Four hand valves and an air distributor sit in a small housing on the wrist of a rehabilitation glove. Design its lower half.

Datum: x = 0 on the valves' axes, x toward the forearm, z = 0 through the tubes.

- Valves at y = ±7.75 and ±23.25: barrel 9 mm, z = -5 to 7; stems 4.4 mm along ±x, with barbs from 6.1 mm out; a 7 mm plug head turning down to z = -6.1. They drop in from above.
- Each valve takes a 0.5 N m twist.
- Tubes, 7 mm over the barbs, run back from the valves.
- Distributor: x = 21 to 28.6, 53 mm wide, underside at z = -4.2. Its 4.4 mm stems leave rearward at y = ±16.5.
- Cover: meets at z = 0, x = 7 to 38.5, 59 mm wide. Its lip is 1.2 mm deep and 1.2 mm in from the edge.
- Two 2.2 x 6.5 mm screws from below, at x = 15, y = ±15.5.
- Rests on the wrist; sweat. 30,000 a year.

The twist on the valves decides this part. Each valve stands in a cup 12.8 mm across, whose two slots hold the stems. Acting about 5.5 mm out, 0.5 N m puts 500 / 11 = 45 N on each stem, or about 6 MPa on the 1.75 x 4.4 mm that the slot's wall covers.

It is moulded in ABS between two plates. Slots, cups and tube notches all open upward, so no slide is needed.

- Cup bore 9.3 mm and slots 4.6 mm wide let a valve drop in. A ledge at z = -5 carries the barrel, and a 7.6 mm hole below clears the turning plug head.
- A 10.4 mm wide neck joins each cup to the box.
- Walls are 2.2 mm, with a rebate 1.4 mm deep for the cover's lip.
- Two ribs cradle the distributor.
- Screw heads sit in pockets up to z = -1.6, clear of the wrist. That leaves 4.9 mm of screw for the cover.

CAD program (FreeCAD, mm):

```python
"""Manifold base."""

import FreeCAD as App
import Part
from FreeCAD import Vector
from math import radians, sqrt, tan

DRAFT = 0.7
FIT, PLAY = 0.1, 0.2
TUBE_HOLE_D = 7.6
STEM_D = 4.4
BARREL_D = 9
BARREL_LOW = -5
VALVE_PITCH = 15.5
VALVE_YS = [VALVE_PITCH * (1.5 - i) for i in range(4)]
BOX_X0 = 7
BOX_X1 = 38.5
BOX_W = 59
BOX_LOW = -7
BOX_WALL = 2.2
BOX_R = 9
BOX_FRONT_R = 3.2
LIP_H, LIP_INSET, LIP_PLAY, COVE_R = 1.2, 1.2, 0.15, 0.6
PORT_Y = 16.5
CUP_D, CUP_TOP, CUP_NECK_W = 12.8, 5.6, 10.4  # each finger valve stands in a cup on the front wall
CUP_BORE = BARREL_D + 0.3
CUP_SLOT_W = STEM_D + PLAY
CUP_HOLE_D = 7.6
GALLERY_X0 = 21
GALLERY_X1 = 28.6
GALLERY_W = 53
GALLERY_LOW = -4.2
SCREW_D = 2.2
SCREW_HEAD_D = 4.2
SCREW_SEAT = -1.6
SCREW_SPOTS = [(15, VALVE_PITCH), (15, -VALVE_PITCH)]


def box(x0, x1, width, z0, z1, y=0):
    return Part.makeBox(x1 - x0, width, z1 - z0, Vector(x0, y - width / 2, z0))


def box_plan(inset=0, z=0):
    x0, x1, y = BOX_X0 + inset, BOX_X1 - inset, BOX_W / 2 - inset
    r, f = BOX_R - inset, BOX_FRONT_R - inset
    k = 1 - sqrt(0.5)

    def line(a, b):
        return Part.LineSegment(Vector(*a, z), Vector(*b, z)).toShape()

    def arc(a, b, c):
        return Part.Arc(Vector(*a, z), Vector(*b, z), Vector(*c, z)).toShape()

    return Part.Wire([
        line((x0 + f, -y), (x1 - r, -y)),
        arc((x1 - r, -y), (x1 - k * r, -y + k * r), (x1, -y + r)),
        line((x1, -y + r), (x1, y - r)),
        arc((x1, y - r), (x1 - k * r, y - k * r), (x1 - r, y)),
        line((x1 - r, y), (x0 + f, y)),
        arc((x0 + f, y), (x0 + k * f, y - k * f), (x0, y - f)),
        line((x0, y - f), (x0, -y + f)),
        arc((x0, -y + f), (x0 + k * f, -y + k * f), (x0 + f, -y)),
    ])


def tapered_box(inset, low, radius):
    """From the rim at z = 0 down to low, with a rounded bottom edge."""
    solid = Part.makeLoft([box_plan(inset), box_plan(inset - low * tan(radians(1)), low)], True, True)
    return solid.makeFillet(radius, [e for e in solid.Edges if abs(e.CenterOfMass.z - low) < FIT])


def cup_neck():
    def outline(inset, z):
        x0, x1, y = inset, BOX_X0 + BOX_WALL - inset, CUP_NECK_W / 2 - inset
        return Part.makePolygon([Vector(x0, -y, z), Vector(x1, -y, z), Vector(x1, y, z), Vector(x0, y, z), Vector(x0, -y, z)])

    return Part.makeLoft([outline(0, 0), outline(-BOX_LOW * tan(radians(1)), BOX_LOW)], True, True)


def tube_hole(x0, x1, d=TUBE_HOLE_D):
    return Part.makeCylinder(d / 2, x1 - x0, Vector(x0, 0, 0), Vector(1, 0, 0))


def tube_ways():
    """Where the tubes pass the front wall, and where the rear wall steadies the stems of the two ports."""
    return ([tube_hole(CUP_D / 2 - FIT, BOX_X0 + BOX_WALL + 1).translated(Vector(0, y, 0)) for y in VALVE_YS]
            + [tube_hole(BOX_X1 - BOX_WALL - 1, BOX_X1 + 20, STEM_D + 2 * PLAY).translated(Vector(0, y, 0))
               for y in (PORT_Y, -PORT_Y)])


def post(z0, z1, d, draft=DRAFT):
    """Drafted from its root at z0."""
    height = abs(z1 - z0)
    return Part.makeCone(d / 2, d / 2 - height * tan(radians(draft)), height,
                         Vector(0, 0, z0), Vector(0, 0, 1 if z1 > z0 else -1))


def cup_room():
    """A valve's barrel stands on the ledge, and its two stems lie in the slots, which take the torque of its handle."""
    flare = (CUP_TOP + 1) * tan(radians(DRAFT))
    outline = [(BOX_LOW - 1, 0), (BOX_LOW - 1, CUP_HOLE_D - PLAY), (BARREL_LOW, CUP_HOLE_D), (BARREL_LOW, CUP_BORE),
               (CUP_TOP - 0.4, CUP_BORE + 4 * flare), (CUP_TOP + 0.4, CUP_BORE + 1.6), (CUP_TOP + 0.4, 0)]
    points = [Vector(d / 2, 0, z) for z, d in outline]
    room = Part.Face(Part.makePolygon(points + points[:1])).revolve(Vector(0, 0, 0), Vector(0, 0, 1), 360)

    r = CUP_SLOT_W / 2
    left, right = Vector(-BOX_X0, -r, 0), Vector(-BOX_X0, r, 0)
    top_left, top_right = Vector(-BOX_X0, -r - flare, CUP_TOP + 1), Vector(-BOX_X0, r + flare, CUP_TOP + 1)
    slot = Part.Wire([
        Part.Arc(left, Vector(-BOX_X0, 0, -r), right).toShape(),
        Part.LineSegment(right, top_right).toShape(),
        Part.LineSegment(top_right, top_left).toShape(),
        Part.LineSegment(top_left, left).toShape(),
    ])
    return room.fuse(Part.Face(slot).extrude(Vector(2 * BOX_X0, 0, 0)))


floor = BOX_LOW + BOX_WALL
valve_spots = [Vector(0, y, 0) for y in VALVE_YS]
screw_spots = [Vector(x, y, 0) for x, y in SCREW_SPOTS]

part = tapered_box(0, BOX_LOW, 1.2)
part = part.fuse([cup_neck().translated(v) for v in valve_spots]).removeSplitter()
part = part.fuse([post(0, end, CUP_D, 1).translated(v) for v in valve_spots for end in (BOX_LOW, CUP_TOP)]).removeSplitter()
part = part.cut([cup_room().translated(v) for v in valve_spots])
part = part.cut(tapered_box(BOX_WALL, floor, COVE_R))
part = part.cut(Part.Face(box_plan(LIP_INSET - LIP_PLAY)).extrude(Vector(0, 0, -LIP_H - PLAY)))

part = part.fuse([post(floor, 0, SCREW_HEAD_D + 3).translated(v) for v in screw_spots]).removeSplitter()
part = part.cut([post(BOX_LOW, SCREW_SEAT, SCREW_HEAD_D + 0.6).translated(v) for v in screw_spots])
part = part.cut([Part.makeCylinder(SCREW_D / 2 + PLAY, 2 - BOX_LOW, v + Vector(0, 0, BOX_LOW - 1)) for v in screw_spots])

# the distributor's cradles
part = part.fuse([box(GALLERY_X0 - 1.5, GALLERY_X1 + 1.5, 1.1, floor, GALLERY_LOW + 1.4, y / 1.5) for y in (PORT_Y, -PORT_Y)])
part = part.cut(box(GALLERY_X0 - PLAY, GALLERY_X1 + PLAY, GALLERY_W, GALLERY_LOW, 0))
part = part.cut(tube_ways())

result = part.removeSplitter()
Part.show(result)
```
